Ultrasonic discs throw up mist and splashes from a pool, under a chimney that carries the mist away. This part must stop the splashes and let the mist pass.

Positions are from the chimney's axis, forward positive; heights from the top of a plastic air hood behind the pool:
- Four discs, 20 mm across, at ±26 mm both ways.
- Chimney mouth: 76 mm across, in a ceiling 20 mm up. The chamber's side walls are 88 mm out, its front wall 58 mm ahead.
- Hood: top face 38 mm wide, front edge at −48 mm. Two pilot holes of 2.3 mm, at ±9 mm and −59 mm. It is the only support.
- Drops must fall back into the pool's basin, which reaches 72 mm to each side, 56 mm back and 130 mm forward.
- Disinfectant mist at all times; 200 a year.

A plate 88 mm long and 134 mm wide over its folds hides both the discs and the chimney's mouth from each other. Mist passes round it: about 21 mm stay free at each side, 14 mm in front and 19 mm above.

Both sides are folded down 15 mm. The folds stiffen the sheet and bring drops down inside the basin, 5 mm within its edge.

A tongue 38 mm wide runs back onto the hood and takes two tapping screws through 3.4 mm holes. The plate weighs about 120 g, and its centre lies some 44 mm ahead of the tongue's root: 1.2 × 44 / 6.3 mm³ = 8 MPa in 1 mm sheet.

Stainless steel 316 suits the constant wet. The blank is laser-cut, bent twice and passivated.

The part in FreeCAD (millimetres):

```python
"""Baffle."""

import FreeCAD as App
import Part
from FreeCAD import Vector

SIDES = (-1, 1)  # left, right; +y is forward
CLEAR = {3: 3.4, 4: 4.5, 5: 5.5, 6: 6.6, 8: 9}  # clearance holes
FAN_Y = -98
BAFFLE_W, BAFFLE_L, BAFFLE_T, BAFFLE_SCREWS = 132, 88, 1, [(s * 9, 39) for s in SIDES]  # it is screwed to the hood, 108 above the pool


def level(spots, z, about=(0, 0)):
    return [Vector(about[0] + x, about[1] + y, z) for x, y in spots]


def arched(half, top, r):
    """A block from z = -15 up to top, with its two long upper edges rounded."""
    block = Part.makeBox(2 * half, BAFFLE_L, top + 15, Vector(-half, -BAFFLE_L / 2, -15))
    edges = [e for e in block.Edges
             if abs(e.CenterOfMass.z - top) < 0.01 and abs(e.CenterOfMass.y) < 0.01]
    return block.makeFillet(r, edges)


def rounded(width, height, t, r, at=(0, 0)):
    """A plate on z = 0, centred on at, with rounded corners."""
    plate = Part.makeBox(width, height, t, Vector(at[0] - width / 2, at[1] - height / 2, 0))
    corners = [e for e in plate.Edges if abs(e.CenterOfMass.z - t / 2) < 0.01]
    return plate.makeFillet(r, corners)


half = BAFFLE_W / 2
baffle = arched(half + BAFFLE_T, BAFFLE_T, 2 * BAFFLE_T).cut(arched(half, 0, BAFFLE_T))
baffle = baffle.fuse(rounded(38, 48, BAFFLE_T, 4, (0, -BAFFLE_L / 2))).removeSplitter()
for spot in level(BAFFLE_SCREWS, -1, (0, FAN_Y)):
    baffle = baffle.cut(Part.makeCylinder(CLEAR[3] / 2, BAFFLE_T + 2, spot))

result = baffle
Part.show(result)
```
